A planter's duckbill catches a falling 40 mm peat block in a funnel and passes it to two jaws below; this part is one half of that funnel. Measure from the axle, which runs across the row. The axle has a 9.8 mm spigot and a 43 mm flange, and joins the funnel on one side only. The jaws turn on 6 mm pins, 47 mm ahead and behind and 38 below, and their cheeks run 36 mm either side of the row's middle. On the axle's side a cam of 41.5 mm radius starts 41 mm out. The chute above is 72 mm wide across the row. A stone can push the tip, 170 mm down, up with 600 N. Wet peat and soil are constant, and 320 halves are needed a year.

The funnel must pass a block that falls askew, which measures 57 mm across a face. Two of these halves, one turned round, leave 64 x 72 mm at the throat. That passes a block tipped over one edge, but not one tipped onto a corner: it then measures 69 mm, 5 more than the cheeks leave, and can catch between them. This part can't cure that alone: the jaws' cheeks stand 72 mm apart, and two sheets of 2.66 mm leave 66.7 mm between them, even without play. Cheeks 70 mm apart would pass the block, but only if the jaws, their pins and the two skirts welded under the throat grow by 6 mm together with the folded wall, on the side away from the cam. The jaws' cheek there would then run 42 mm from the row's middle, against the brief's 36. Before the part is made, the lead engineer must choose between widening them all and accepting that a block on its corner can catch. Each half is a cheek with one sloping wall folded from it, so a single drawing serves both sides.

Sheet of 304 stands wet peat without a coating that blocks would scrape off, and it welds. At 2.66 mm thick, the cheek's outer face lies 34.7 mm from the middle, inside the jaws' 36.

The wall leans 21.5 degrees and opens the funnel to 124 mm along the row. The cheek's rim is folded out by 30 degrees, to 80 mm across, which is wider than the chute. The fold starts 35 mm up, so the rim passes 41 mm out only above the cam's reach.

Ears at the foot carry 6.2 mm holes for the jaw pins, and a 10 mm hole locates the axle's spigot for welding.

CAD program (build123d, mm):

```python
"""Cup wall. A cheek with a flared rim and one sloping wall; two of them make the funnel.

The origin is on the axle's line, at the cheek's outer face. x runs along the row, y is up on the machine, and z, the code's UP, points into the funnel.
"""

from math import cos, radians, sin
from build123d import *

SHEET = 2.66
CUP_HALF, CUP_MOUTH, CUP_THROAT = 32, (62, 50), (36, -16)  # 64 x 72 at its narrowest; the block measures 57 across a face
FLARE_HALF, FLARE_AT, FLARE_LENGTH, FLARE_ANGLE = 44, 35, 16, 30  # the cheeks open to 80 at the mouth, wider than the chute
JAW_PIVOT = (47, -38)
RIGHT = (1, 0, 0)
AHEAD = (0, 1, 0)
UP = (0, 0, 1)
SIDES = (-1, 1)
ON_BASE = (Align.CENTER, Align.CENTER, Align.MIN)
CUT = Mode.SUBTRACT


def facing(origin, way, across=None):
    """A place whose z points along way."""
    across = across or (AHEAD if abs(Vector(way).X) > 0.99 else Vector(RIGHT) - Vector(way) * Vector(way).X)
    return Plane(origin, x_dir=across, z_dir=way).location


def polar(radius, angle):
    return radius * cos(radians(angle)), radius * sin(radians(angle))


def outline(*corners):
    """A polygon; a corner (x, y, r) is rounded."""
    with BuildSketch() as shape:
        area = sum(a[0] * b[1] - a[1] * b[0] for a, b in zip(corners, corners[1:] + corners[:1]))
        Polygon(*[c[:2] for c in (corners if area > 0 else corners[::-1])], align=None)
        for x, y, r in (c for c in corners if len(c) == 3):
            fillet(shape.vertices().sort_by_distance((x, y, 0))[0], r)
    return shape.sketch


def rounded(x0, x1, y0, y1, r):
    return outline((x0, y0, r), (x1, y0, r), (x1, y1, r), (x0, y1, r))


def strip(points, t):
    """The edge of a folded sheet that lies to the left of these points, with inside radii of one thickness."""
    turns = [(b[0] - a[0]) * (c[1] - b[1]) - (b[1] - a[1]) * (c[0] - b[0]) for a, b, c in zip(points, points[1:], points[2:])]
    ways = [(Vector(b) - Vector(a)).normalized() for a, b in zip(points, points[1:])]
    lefts = [Vector(-w.Y, w.X) for w in ways]
    mitres = [lefts[0], *((a + b) / (1 + a.dot(b)) for a, b in zip(lefts, lefts[1:])), lefts[-1]]
    other = [tuple(Vector(p) + m * t)[:2] for p, m in zip(points, mitres)]
    near = [(*p, 2 * t if turn > 0 else t) for p, turn in zip(points[1:], turns)]
    far = [(*p, t if turn > 0 else 2 * t) for p, turn in zip(other[1:], turns)]
    return outline(points[0], *near, points[-1], other[-1], *far[::-1], other[0])


def lip(a, b, t, height=0, base=Plane.XY, r=0):
    """Folds a flange up from the edge a to b of a sheet that lies on base, to the left of that edge; r: the inside radius, if not t."""
    r = r or t
    with BuildSketch() as section:
        with Locations((0, r + t)):
            Circle(r + t)
            Circle(r, mode=CUT)
        Rectangle(r + t, r + t, align=Align.MIN, mode=Mode.INTERSECT)
        if height:
            with Locations((r, r + t)):
                Rectangle(t, height - r - t, align=Align.MIN)
    a, b = (base.from_local_coords(p) for p in (a, b))
    along = (b - a).normalized()
    extrude(Plane(a, x_dir=along.cross(base.z_dir), z_dir=-along) * section.sketch, (b - a).length, dir=along)


def bore(d, starts, way, depth):
    with Locations(*[facing(p, way) for p in starts]):
        Cylinder(d / 2, depth, align=ON_BASE, mode=CUT)


def pierce(d, spots, t):
    bore(d, [(*p, 0) for p in spots], UP, t)


low, high = Vector(CUP_THROAT), Vector(CUP_MOUTH)
way = (high - low).normalized()
out = Vector(way.Y, -way.X)
a, b = (tuple(p - out * SHEET)[:2] for p in (low, high))
far = [(-p.X, p.Y) for p in (high + out * 1.5 * SHEET, low + out * 1.5 * SHEET)]
ear, root, (rise, spread) = JAW_PIVOT[0] + 9, FLARE_AT - SHEET, polar(FLARE_LENGTH, FLARE_ANGLE)
with BuildPart() as part:
    extrude(outline(a, b, (*far[0], 2), far[1], (-ear, -30, 4), (-ear, -48, 6), (ear, -48, 6), (ear, -30, 4), tuple(Vector(a) - way * 4)[:2]), SHEET)
    extrude(rounded(-FLARE_HALF - SHEET, FLARE_HALF + SHEET, root, high.Y + SHEET, 1), SHEET, mode=CUT)
    extrude(Plane.YZ * strip([(root, 0), (FLARE_AT, 0), (FLARE_AT + rise, -spread)], SHEET), FLARE_HALF, both=True)
    lip(a, b, SHEET, 2 * CUP_HALF + SHEET)
    pierce(10, [(0, 0)], SHEET)
    pierce(6.2, [(s * JAW_PIVOT[0], JAW_PIVOT[1]) for s in SIDES], SHEET)

result = part.part
```
